This is the body of a hoist drum, 16 a year. Measure everything from its middle.

Two bought grooved sleeves with a 500 mm bore, split into halves, are welded onto it, each from 124 to 304 mm out. Rope of 16 mm winds in them at 18 mm pitch and pulls with 28 kN on each side, 160 mm out at the least. Beyond each sleeve the rope end is held on the bare barrel by two clamps a quarter turn apart. They are centred 355 mm out and 90 mm long along the drum, each with two M12 bolts 56 mm apart.

A 20 mm end flange is welded against each end, and a disc, cut to suit the bore, inside at 305 mm. The bearing pedestals' faces stand 480 mm out. The inside is closed after welding.

The sleeves fix the outside at 500 mm, so I start from thick-walled S355 tube of that size and saw it to length. The sleeves carry the grooves, so the barrel needs no turning.

Rope wound under tension squeezes the barrel: 28 kN over one pitch of 18 mm and a 20 mm wall is 78 MPa, without counting the sleeve. Bending is slight, about 10 kN m or 3 MPa. The 20 mm wall also gives the M12 clamp bolts 20 mm of thread, which matters because no nut can be reached inside.

The length is 840 mm. That leaves 20 mm between clamp and flange, and 40 mm between flange and pedestal. Eight tapped holes, four at each end, stand in two rows a quarter turn apart.

CAD program (OpenSCAD, mm):

```openscad
// Drum barrel, with its axis along z and one end at z = 0; the middle, from which the brief measures, is at z = 420.

$fn = 96;

eps = 1;

drum_d = 500;
drum_wall = 20;
drum_length = 840;

rope_clamp_x = 355;
rope_clamp_bolt = 12;
rope_clamp_pitch = 56;
rope_clamp_ways = [0, 90];  // angles about z, along x and along y

module tube(d, wall, length) {
    linear_extrude(length)
        difference() {
            circle(d = d, $fn = 360);
            circle(d = d - 2 * wall, $fn = 360);
        }
}

clamp_holes = [for (side = [-1, 1], z = [-0.5, 0.5] * rope_clamp_pitch) side * rope_clamp_x + z];

difference() {
    tube(drum_d, drum_wall, drum_length);
    for (way = rope_clamp_ways, z = clamp_holes)
        translate([0, 0, drum_length / 2 + z])
            rotate([0, 0, way])
                translate([drum_d / 2 - drum_wall - eps, 0, 0])
                    rotate([0, 90, 0])
                        cylinder(d = rope_clamp_bolt, h = drum_wall + 2 * eps);
}
```
